Nine sleeved feeders, each 4.2 mm across, run round the back of a motor's winding to the phase leads. They need something to lie on and be tied to, or vibration will chafe them. Side by side they need up to six lanes at 4.3 mm pitch.

The datum is the motor's axis and the board's winding side. Six brass spacers, 6 mm across, stand on that side at radius 70 mm, every 60°, each with an M3 screw through it. The drum turns at radius 115 mm. Cooling air must reach the holes within radius 74 mm. Four sensor cables, 1.5 mm thick, cross from front to back at −125°, −155°, −185° and −200°, in the outermost lane. These angles count from one of the spacers, anticlockwise as seen from the winding.

The cables weigh under 0.3 kg, carry 70 A each at up to 400 V, and lie near a winding at an estimated 145 °C. Make 100 a year.

Six lanes at 4.3 mm need about 26 mm of width, so the board is a flat ring from 164 to 218 mm diameter. The lanes lie between radii 82.6 and 108.3 mm, just inside its edges. That leaves 6 mm to the turning drum and keeps the middle open for air. The ring has no slots for the ties: lacing twine goes round its whole width.

Six arms, 12 mm wide, reach in to the screws at radius 70 mm, with 3.4 mm holes and 3 mm blends at the ring. Four 2 mm holes at radius 106.2 mm hold the sensor cables in the outermost lane.

The board must insulate beside the hot winding. Phenolic laminate is good for only about 120 °C in continuous use, 25 °C too little, so the board is 3 mm glass-epoxy laminate EP GC 308, class H, good for 180 °C. It is routed and drilled, since a laser would char the edges and make them conduct. The load is small; heat is the doubt, and the laminate has to prove itself beside the 145 °C winding.

CAD program (build123d, mm):

```python
"""Lead board. A ring on six arms; the sensors' cables pass through it in the outermost lane, which is empty there.

z = 0 is the face away from the winding; the winding side is at z = 3."""

import math
from build123d import *

CLEAR = {3: 3.4, 4: 4.5, 6: 6.6, 8: 9}
HALL_ANGLES = (-125, -155, -185)
THERMISTOR_ANGLE = -200
LOBES = 6
AIR_ROWS = ((70, 48), (60.8, 42), (51.5, 30))
LAND_R = AIR_ROWS[0][0]
PROBE_HOLE = 2
LANES = 6
FIRST_LANE = 84.7
LANE_PITCH = 4.3
LEAD_BOARD_BORE, LEAD_BOARD_D, LEAD_BOARD_T, ARM_W, ARM_BLEND = 164, 218, 3, 12, 3
BOARD_SCREW = 3
PROBE_R = FIRST_LANE + (LANES - 1) * LANE_PITCH


def polar(radius, angle):
    return radius * math.cos(math.radians(angle)), radius * math.sin(math.radians(angle))


with BuildPart() as board:
    with BuildSketch() as outline:
        Circle(LEAD_BOARD_D / 2)
        Circle(LEAD_BOARD_BORE / 2, mode=Mode.SUBTRACT)
        with PolarLocations(LEAD_BOARD_BORE / 2, LOBES):
            SlotCenterToCenter(LEAD_BOARD_BORE - 2 * LAND_R, ARM_W)
        fillet([v for v in outline.vertices() if abs(math.hypot(v.X, v.Y) - LEAD_BOARD_BORE / 2) < 0.01 and abs(v.Y) > 1], ARM_BLEND)
    extrude(amount=LEAD_BOARD_T)
    with PolarLocations(LAND_R, LOBES):
        Hole(CLEAR[BOARD_SCREW] / 2)
    with Locations(*[polar(PROBE_R, angle) for angle in (*HALL_ANGLES, THERMISTOR_ANGLE)]):
        Hole(PROBE_HOLE / 2)

result = board.part
```
